Design the contact that brings current from a cable plug to a solenoid winding. Two sit in each coil, left and right, and one part should serve both sides. The plug follows ISO 4400 form A: blades 6.3 x 0.8 mm that stand 12 mm out of the coil.

Put the datum on the blade's centreline, level with the middle of its pocket in the plastic bobbin. The pocket is a slot 2.4 mm high and 0.8 mm wide. Its mouth lies 7.25 mm to the side of the centreline, and it runs 4.25 mm further away, open at the far end. The coil's moulded surface will be 12 mm above the datum.

The winding's end is soldered on near the pocket and needs about 3 mm. Current is up to 1.4 A. The plug pulls on the blade each time it is removed. Quantity: 80,000 a year.

Everything lies in one plane, so a flat blank does the job: C260 brass strip, 0.8 mm, pierced and blanked in one stroke and tinned for contact and solder. A flat part can be used either way round, so left and right are the same piece.

The blade is 6.3 mm wide and rises to 24 mm: 12 mm inside the moulding and 12 mm out. Its tip has 1 mm corners to find the socket. At the foot, a 4 mm high arm reaches sideways to the pocket and leaves 4.1 mm of free edge for soldering the wire.

The tang beyond it is 2.48 mm high, 0.08 over the slot, so it stays put while the coil is moulded. The arm's shoulder stops it at depth. A 2.5 mm hole at 7 mm height fills with moulding compound, and that plug takes the pull when someone removes the connector.

The model, in CadQuery:

```python
"""Power blade. The blade rises along y; y = 0 is the middle of its tang."""

import cadquery as cq

EDGE = 0.4  # chamfer of the tang's tip
PEDESTAL_Z = 36
PLUG_X = 16
SKIN = 2.8
DISC_T = 4
BOBBIN_X = SKIN + DISC_T
FRONT_T = 2.2
HOLDER_L = 4.5
TANG_Z, TANG_W, TANG_ARM, TANG_X = 24, 2.48, 4, BOBBIN_X + FRONT_T - 0.25
BLADE_W = 6.3
BLADE_T = 0.8
BLADE_OUT = 12
BLADE_TOP, BLADE_TIP = PEDESTAL_Z + BLADE_OUT, 1
ANCHOR_D, ANCHOR_Z = 2.5, 31  # the casing keys into this hole of each blade


def blade_outline(foot, tip):
    half = [(BLADE_W / 2, foot), (BLADE_W / 2, tip - BLADE_TIP), (BLADE_W / 2 - BLADE_TIP, tip)]
    return half + [(-x, y) for x, y in half[::-1]]


def power_outline():
    """The blade, its arm, and the tang that is pressed into the bobbin up to the arm's shoulder."""
    shoulder = TANG_X - PLUG_X
    tip = shoulder - HOLDER_L
    half = [(shoulder, TANG_ARM / 2), (shoulder, TANG_W / 2), (tip + EDGE, TANG_W / 2), (tip, TANG_W / 2 - EDGE)]
    return blade_outline(-TANG_ARM / 2, BLADE_TOP - TANG_Z)[:-1] + [(-BLADE_W / 2, TANG_ARM / 2)] + half + [(x, -y) for x, y in half[::-1]]


blade = (
    cq.Workplane("XY")
    .polyline(power_outline())
    .close()
    .moveTo(0, ANCHOR_Z - TANG_Z)
    .circle(ANCHOR_D / 2)
    .extrude(BLADE_T / 2, both=True)
)

result = blade
```
